On the deck of an air actuator, a cover turns with the output shaft and keeps dirt and fingers off the circlip and washers at the shaft's foot, which are up to 30 mm across and 3.7 mm high. From the deck, the 19.9 mm shaft rises 20 mm and has two flats 16 mm apart over its top 12 mm, ending in a shoulder below; a 12 mm switch shaft comes down from above into its slotted end. Bracket and screw heads leave a room 56 mm across and 30 mm high, the cover bears no load, and 3,000 are made a year.

This is a light cover that only has to follow the shaft, so I mould it in black ABS as a cup with a central boss.

The cup is 44 mm across and reaches from 1.5 mm to 29 mm above the deck. It hides washers and circlip without rubbing on the deck and stays inside the room given. The cup's walls are about 2 mm. The boss is 1.6 to 2 mm thick at the round sides of its hole, but 3.6 to 4 mm behind the flats, so the top may sink a little there, which does a plain cover no harm.

The boss stands on the shoulder where the flats begin. Its hole has the same two flats, 16.3 mm apart at the mouth. The draft narrows them to 16.05 mm at the shaft's tip, so the cover drops on easily and ends with hardly any play. A 13 mm hole in the top lets the 12 mm switch shaft through. The cover needs no fastener, as the parts above it leave no room to climb off.

The part in build123d (millimetres):

```python
"""Puck. Heights count from the middle of the actuator's bore; the deck is at TOP, 52 mm above it."""

from math import radians, tan
from build123d import *

CUT, KEEP = Mode.SUBTRACT, Mode.INTERSECT
TOP = 52
JOURNAL_D = 20
PINION_TOP = TOP + 20
PINION_AF = 16
PINION_FLAT = TOP + 8
PUCK_D, PUCK_TOP = 44, TOP + 29
SHAFT_D = 12


def outline(points, mode=Mode.ADD):
    """A polygon in the open sketch; a third number rounds that corner."""
    with BuildSketch() as shape:
        Polygon(*[p[:2] for p in points], align=None)
        for x, y, r in (p for p in points if len(p) == 3):
            fillet(shape.vertices().sort_by_distance((x, y, 0))[0], r)
    add(shape.sketch, mode=mode)


def turned(points, plane=Plane.XZ, mode=Mode.ADD, arc=360):
    """Revolves (radius, height) points about the plane's y axis."""
    with BuildSketch(plane) as section:
        outline(points)
    revolve(section.sketch, Axis(plane.origin, plane.y_dir), arc, mode=mode)


def turned_at(points, at, plane, mode):
    """The same turned feature at several places on a plane."""
    with BuildPart() as feature:
        turned(points)
    add([plane.location * Pos(*p) * feature.part for p in at], mode=mode)


def drafted(sketch, start, end, taper=0, plane=Plane.XY, mode=Mode.ADD):
    """Extrudes a sketch along the plane's normal; it narrows from start to end."""
    with BuildPart() as prism:
        extrude(sketch, abs(end - start))
        if taper:
            draft([f for f in prism.faces() if abs(f.normal_at().Z) < 0.5], Plane.XY, taper)
    solid = prism.part if end > start else prism.part.mirror(Plane.XY)
    add(plane.offset(start).location * solid, mode=mode)


def rod(d, start, end, at=((0, 0),), plane=Plane.XY, taper=0, mode=Mode.ADD):
    """Round bosses or holes along the plane's normal; they narrow from start to end."""
    tip = d / 2 - abs(end - start) * tan(radians(taper))
    turned_at([(0, start), (d / 2, start), (tip, end), (0, end)], at, plane, mode)


def flatted(d, across_x, across_y, start, end, taper=0, mode=Mode.ADD):
    """A round with two or four flats, along z."""
    with BuildSketch() as section:
        Circle(d / 2)
        Rectangle(across_x, across_y or 2 * d, mode=KEEP)
    drafted(section.sketch, start, end, taper, mode=mode)


with BuildPart() as puck:
    r, low = PUCK_D / 2, TOP + 1.5
    turned([(0, PUCK_TOP), (r - 1, PUCK_TOP, 2), (r - 0.6, low + 9.5), (r - 0.2, low + 9.5), (r, low), (r - 2, low), (r - 2.8, PUCK_TOP - 2, 1),
            (12, PUCK_TOP - 2, 0.5), (11.7, PINION_FLAT), (0, PINION_FLAT)])
    flatted(JOURNAL_D + 0.25, PINION_AF + 0.3, None, PINION_FLAT, PUCK_TOP - 2, 0.6, CUT)
    rod(SHAFT_D + 1, PINION_TOP, PUCK_TOP, mode=CUT)

result = puck.part
```
